One wheel of a four-wheeled toy has to hang 2 mm clear of a flat floor, so that the body can rock; its axle line is 9 mm above that floor. It snaps from below into a plastic fork and turns there dry, by hand or as the toy rolls. Measured from the fork's middle, the prongs' inner faces are 5.5 mm out at the axle and lean in by 3° above it. Round axle holes of 5.65 mm have their upper halves in the prongs, 5.5 to 7.1 mm out, and their lower halves in loops outside these, 7.1 to 8.7 mm out. Below the holes the fork's loops are 16.1 mm apart at the mouth and close to 14.5 mm just under the holes; each side can spring out by 0.8 mm. Pressing an ornament into the fork above can load the wheel with 60 N. The need is 50,000 a year.

An axle at 9 mm and a gap of 2 mm fix the tread at 14 mm. A separate axle would be one more piece to fit, so I mould wheel and stubs together in ABS.

The stubs are 5.4 mm, with 0.25 mm of play in the holes, and 16 mm over their ends. That just enters the 16.1 mm mouth. Passing the 14.5 mm throat spreads each side by 0.75 mm, and 0.5 mm chamfers lead the stubs in. The hub is 10.3 mm wide and keeps the tread off the prongs.

Strength is no issue. With 30 N on each stub about 1.2 mm from the hub, the bending stress is some 2.5 MPa. So I core the stubs with 2.8 mm holes and thin the disc to a 1.6 mm web and rim, which avoids thick sections that would sink. The mould parts in the middle of the 5.6 mm tread, which falls away by 3° to each side.

CAD program (FreeCAD, mm):

```python
"""Small wheel. Its axle, which lies level in the fork, is z here; z = 0 is the middle of the tread and of the fork."""

from math import radians, sin, tan

import FreeCAD as App
import Part
from FreeCAD import Vector

DRAFT = 1
FINE_DRAFT = 0.6
SMALL_WHEEL_D = 14
WHEEL_W = 5.6
WHEEL_WALL = 1.6
STUB_D, STUB_L, WHEEL_HUB_D, WHEEL_HUB_W, STUB_CORE_D = 5.4, 8, 7.6, 10.3, 2.8
STUB_LEAD = 0.5


def lean(height, angle=DRAFT):
    """How far a drafted wall moves over that height."""
    return height * tan(radians(angle))


def outline(*corners):
    """A face of (radius, height) corners in the XZ plane; (radius, height, rounding) rounds one."""
    points = [Vector(c[0], 0, c[1]) for c in corners]
    edges = []
    start = last = points[0]
    for i, corner in enumerate(corners[1:], 1):
        p = points[i]
        if len(corner) == 2:
            edges.append(Part.LineSegment(last, p).toShape())
            last = p
            continue
        rounding = corner[2]
        back = (points[i - 1] - p).normalize()
        ahead = (points[(i + 1) % len(points)] - p).normalize()
        half = back.getAngle(ahead) / 2
        reach = rounding / tan(half)
        first, middle = p + back * reach, p + (back + ahead).normalize() * (rounding / sin(half) - rounding)
        edges.append(Part.LineSegment(last, first).toShape())
        last = p + ahead * reach
        edges.append(Part.Arc(first, middle, last).toShape())
    edges.append(Part.LineSegment(last, start).toShape())
    return Part.Face(Part.Wire(edges))


def turn(*profile):
    """A profile of (radius, height) corners revolved about z."""
    return outline(*profile).revolve(Vector(0, 0, 0), Vector(0, 0, 1), 360)


diameter = SMALL_WHEEL_D

r, rim, web = diameter / 2, diameter / 2 - WHEEL_WALL, WHEEL_WALL / 2
hub, stub, core = WHEEL_HUB_D / 2, STUB_D / 2, STUB_CORE_D / 2
end = stub - lean(STUB_L - WHEEL_HUB_W / 2)
half_wheel = turn(
    (0, 0), (r, 0), (r - lean(WHEEL_W / 2, 3), WHEEL_W / 2, 0.9), (rim, WHEEL_W / 2), (rim - 0.1, web), (hub + 0.1, web),
    (hub, WHEEL_HUB_W / 2, 0.4), (stub, WHEEL_HUB_W / 2), (end, STUB_L - STUB_LEAD), (end - STUB_LEAD, STUB_L),
    (core, STUB_L), (core - lean(STUB_L - web, FINE_DRAFT), web), (0, web))
wheel = half_wheel.fuse(half_wheel.mirror(Vector(0, 0, 0), Vector(0, 0, 1))).removeSplitter()

result = wheel
Part.show(result)
```
